- Fixed upper half of a swivel caster; it passes the wheel's load into a wooden rail 80 mm wide.
- Datum: the face against the rail, on the pivot axis.
- Four M6 bolts, 73 mm apart along the rail (70 to 76 must fit) and 44 mm across, with nuts 10 mm across flats underneath.
- 27 balls of 5 mm run against the plate at 22 mm radius, their centres 5.0 mm below the datum.
- A lower race seats against the plate's underside 7.0 mm below the datum, on a flat 18 mm across.
- An 8 mm pivot pin joins the two. Its 14 mm head, 2.8 mm high, must stay below the datum.
- Load: up to 1,962 N, 18 mm off the axis in any direction.
- Damp vans, with grease at the balls.
- 400,000 a year.

One pressing in 2.5 mm S235 does the whole job. A central dish, 4.5 mm deep with a 17 mm flat, reaches down to the race's seat and hides the pin's head 1.7 mm below the rail. Round it runs the ball groove, 2.75 mm in radius, or 0.55 of a ball. A shallow ridge outside forms the groove's second flank.

The load's 18 mm offset falls inside the 22 mm ring, but the balls on that side carry more than three times the average. Soft steel would dent, so the plate is case-hardened 0.5 mm deep, then zinc-plated against damp.

The outline is 92 x 64 mm, inside the rail's width. Slots of 6.6 x 9.6 mm accept the scatter in bolt spacing. They and the 8.2 mm pin hole are pierced after forming, so the press doesn't pull them out of shape.

CAD program (FreeCAD, mm):

```python
"""Top plate."""

import math
import FreeCAD as App
import Part
from FreeCAD import Vector

CASTER_H = 92  # floor to the rails' underside
BOLT_PITCH = (73, 44)  # along and across the rail: the usual pattern of 3 in plate casters
BOLT_HOLE = 6.6


def jog(height, *radii):
    """Radial length of a step of that height in the sheet, made of two bends."""
    return math.sqrt(height * (2 * sum(radii) - height))


SHEET = 2.5
LOAD_BALL_D = 5
GROOVE = 0.55  # a groove's radius, in ball diameters
LOAD_R = GROOVE * LOAD_BALL_D + SHEET / 2
BEND_R, BOSS_R = 3.25, 4.5  # radii of the bends beside the groove and round the dish, in the middle of the sheet
FLANK_H = 1.1
LOAD_RING = 22  # the wheel's load stays inside this radius, standing and rolling
PLATE_MID = -SHEET / 2
PLATE_L, PLATE_W, PLATE_R, SLOT_L = 92, 64, 7, BOLT_HOLE + 3  # the slots take bolts 70 to 76 apart
DISH_D, DISH_H = 17, 4.5
PIN_HOLE = 8.2
WHEEL_D = 75
AXLE_Z = WHEEL_D / 2 - CASTER_H


def pressed_disc(z, reach, *steps):
    """Sheet of even thickness, turned about z. Its middle line starts level at z, and takes steps (from r, height, first and second bend)."""
    # three points (r, z, slope) of the middle line for each bend: ends and middle; steps that meet share a bend
    bends = []
    end_z = z
    for r, height, first, second in steps:
        sign = math.copysign(1, height)
        slope = math.acos(1 - abs(height) / (first + second))
        end_r, next_z = r + jog(abs(height), first, second), end_z + height
        run, rise = math.sin(slope / 2), sign * (1 - math.cos(slope / 2))
        start = (r, end_z, 0)
        join = (r + first * math.sin(slope), end_z + sign * first * (1 - math.cos(slope)), sign * slope)
        if bends and math.isclose(bends[-1][2][0], r):
            bends[-1] = (bends[-1][0], start, join)
        else:
            bends.append((start, (r + first * run, end_z + first * rise, sign * slope / 2), join))
        bends.append((join, (end_r - second * run, next_z - second * rise, sign * slope / 2), (end_r, next_z, 0)))
        end_z = next_z

    # out along the upper face, back along the lower one
    top = Vector(0, 0, z + SHEET / 2)
    edges = []
    last = top
    for side in (1, -1):
        offset = side * SHEET / 2
        for bend in bends[::side]:
            start, middle, end = [
                Vector(r - offset * math.sin(a), 0, h + offset * math.cos(a)) for r, h, a in bend[::side]
            ]
            if last.distanceToPoint(start) > 1e-6:
                edges.append(Part.LineSegment(last, start).toShape())
            edges.append(Part.Arc(start, middle, end).toShape())
            last = end
        if side == 1:
            rim = Vector(reach, 0, end_z + SHEET / 2)
            edges.append(Part.LineSegment(last, rim).toShape())
            last = Vector(reach, 0, end_z - SHEET / 2)
            edges.append(Part.LineSegment(rim, last).toShape())
    bottom = Vector(0, 0, z - SHEET / 2)
    edges.append(Part.LineSegment(last, bottom).toShape())
    edges.append(Part.LineSegment(bottom, top).toShape())
    return Part.Face(Part.Wire(edges)).revolve(Vector(0, 0, 0), Vector(0, 0, 1), 360)


def plate_pressing():
    """The top plate before trimming: kingpin dish, the load balls' groove, and the ridge that rings it."""
    flank = jog(FLANK_H, LOAD_R, BEND_R)
    return pressed_disc(PLATE_MID - DISH_H, PLATE_L, (DISH_D / 2, DISH_H - FLANK_H, BOSS_R, BOSS_R), (LOAD_RING - flank, FLANK_H, BEND_R, LOAD_R),
                        (LOAD_RING, -FLANK_H, LOAD_R, BEND_R), (LOAD_RING + flank, FLANK_H, BEND_R, BEND_R))


def slot(x, y):
    """Cutter for a bolt slot along x, centred on (x, y)."""
    r = BOLT_HOLE / 2
    half = SLOT_L / 2 - r
    a, b = Vector(x - half, y - r, AXLE_Z), Vector(x + half, y - r, AXLE_Z)
    c, d = Vector(x + half, y + r, AXLE_Z), Vector(x - half, y + r, AXLE_Z)
    wire = Part.Wire([
        Part.LineSegment(a, b).toShape(),
        Part.Arc(b, Vector(x + SLOT_L / 2, y, AXLE_Z), c).toShape(),
        Part.LineSegment(c, d).toShape(),
        Part.Arc(d, Vector(x - SLOT_L / 2, y, AXLE_Z), a).toShape(),
    ])
    return Part.Face(wire).extrude(Vector(0, 0, -AXLE_Z))


outline = Part.makeBox(PLATE_L, PLATE_W, -AXLE_Z, Vector(-PLATE_L / 2, -PLATE_W / 2, AXLE_Z))
outline = outline.makeFillet(PLATE_R, [e for e in outline.Edges if e.BoundBox.ZLength > 1])
holes = [slot(i * BOLT_PITCH[0] / 2, j * BOLT_PITCH[1] / 2) for i in (-1, 1) for j in (-1, 1)]
holes.append(Part.makeCylinder(PIN_HOLE / 2, -AXLE_Z, Vector(0, 0, AXLE_Z)))
for hole in holes:
    outline = outline.cut(hole)

result = plate_pressing().common(outline)
Part.show(result)
```
